We need a cover that clamps a reducer to its housing and keeps hosed water out round the turning spindle. Datum: the housing's front face, forward positive.

- Housing: 190 mm across, twelve M5 threads 13 mm deep on a 132 mm circle.
- Reducer: flange 147 mm across, 0 to 11 mm, with matching 5.5 mm holes; body 115 mm across up to 24 mm. A 115 × 2 O-ring lies round the body on the flange.
- Spindle: 100 mm hub, sealed by a 100 × 120 × 12 shaft seal. Its 164 mm rim starts at 39 mm.
- Guard: two arms seat at 20 mm, from radius 77 mm outward, at −90° and −20°. Each has two M5 screws, 86 mm out and 12 mm either side of its centre line. Load 50 N.

The tool tilts the reducer with 580 N m. A cowl with a 192 mm bore must slip over the cover. Yearly need: two.

Twelve screws hold reducer and cover together. The tilting moment adds at most 4 × 580 / (12 × 0.132) = 1.46 kN to one of them, which an M5 takes easily.

The cover bears on the reducer's flange at 11 mm, with 9 mm of metal under the screw heads. Its skirt reaches round the flange but stops 1 mm short of the housing, so the screws squeeze the flange and not the skirt. A recess 1.5 mm deep presses the 2 mm O-ring against the flange.

The seal must sit in front of the reducer's body, so a nose 150 mm across runs forward to 37 mm, 2 mm short of the spindle's rim. The seal lies in a 120 mm bore against a ledge at 24.5 mm. The screw heads sink 17 mm into the nose.

Outside the nose, the 190 mm rim is 19 mm thick and takes the guard's threads. The cover is turned from thick 6061-T6 tube, then drilled and tapped.

The model, in CadQuery:

```python
"""Seal cover."""

import math
import cadquery as cq

CLEAR = {3: 3.4, 4: 4.5, 5: 5.5, 6: 6.6, 8: 9, 10: 11}
LEAD_IN = 0.5
FACE_SEAT_W = 2.7
FACE_SEAT_H = 1.5
HOUSING_D = 190
SEAL_OD = 120
SEAL_W = 12
SEAL_COVER_Z, SEAL_NOSE_D, SEAL_NOSE_Z = 20, 150, 37
SPOKE_SCREWS = (86, 12)
SPOKE_ANGLES = (-90, -20)


def polar(r, angle, centre=(0, 0)):
    return centre[0] + r * math.cos(math.radians(angle)), centre[1] + r * math.sin(math.radians(angle))


def turned(*steps):
    """Revolves a half section, given as corners (diameter, z) or (diameter, z, chamfer), about z."""
    points = []
    for i, (d, z, *size) in enumerate(steps):
        if not size:
            points.append((d / 2, z))
            continue
        for near in (steps[i - 1], steps[(i + 1) % len(steps)]):
            dx, dz = (near[0] - d) / 2, near[1] - z
            t = size[0] / math.hypot(dx, dz)
            points.append((d / 2 + t * dx, z + t * dz))
    return cq.Workplane("XZ").polyline(points).close().revolve(360, (0, 0, 0), (0, 1, 0))


def face_seat(d, z, way):
    """The corners of an O-ring's seat round a spigot of diameter d, from the face at z into the bore."""
    return [(d + 2 * FACE_SEAT_W, z), (d + 2 * FACE_SEAT_W, z + way * FACE_SEAT_H)]


REDUCER_OD = 147  # flange diameter
REDUCER_FT = 11  # flange thickness
REDUCER_PCD = 132  # flange bolt circle
REDUCER_N = 12  # flange screws
REDUCER_BODY = 115  # body diameter below and above the flange, h7 below
SPOKE_HOLES = [polar(side * SPOKE_SCREWS[1], a + 90, polar(SPOKE_SCREWS[0], a)) for a in SPOKE_ANGLES for side in (1, -1)]

cover = turned(
    (REDUCER_OD + 1, 1), (HOUSING_D, 1, LEAD_IN), (HOUSING_D, SEAL_COVER_Z, 1), (SEAL_NOSE_D, SEAL_COVER_Z), (SEAL_NOSE_D, SEAL_NOSE_Z, 1), (SEAL_OD, SEAL_NOSE_Z, LEAD_IN), (SEAL_OD, SEAL_NOSE_Z - SEAL_W - 0.5),
    (REDUCER_BODY + 0.1, SEAL_NOSE_Z - SEAL_W - 0.5), (REDUCER_BODY + 0.1, REDUCER_FT + FACE_SEAT_H, 0.3), *face_seat(REDUCER_BODY, REDUCER_FT, 1)[::-1], (REDUCER_OD + 1, REDUCER_FT),
)
cover = (
    cover.faces(">Z").workplane(origin=(0, 0, SEAL_NOSE_Z))
    .polarArray(REDUCER_PCD / 2, 0, 360, REDUCER_N)
    .cboreHole(CLEAR[5], 9.5, SEAL_NOSE_Z - SEAL_COVER_Z)
)
cover = (
    cover.faces(">Z").workplane(origin=(0, 0, SEAL_NOSE_Z))
    .pushPoints(SPOKE_HOLES)
    .hole(5)  # M5
)

result = cover
```
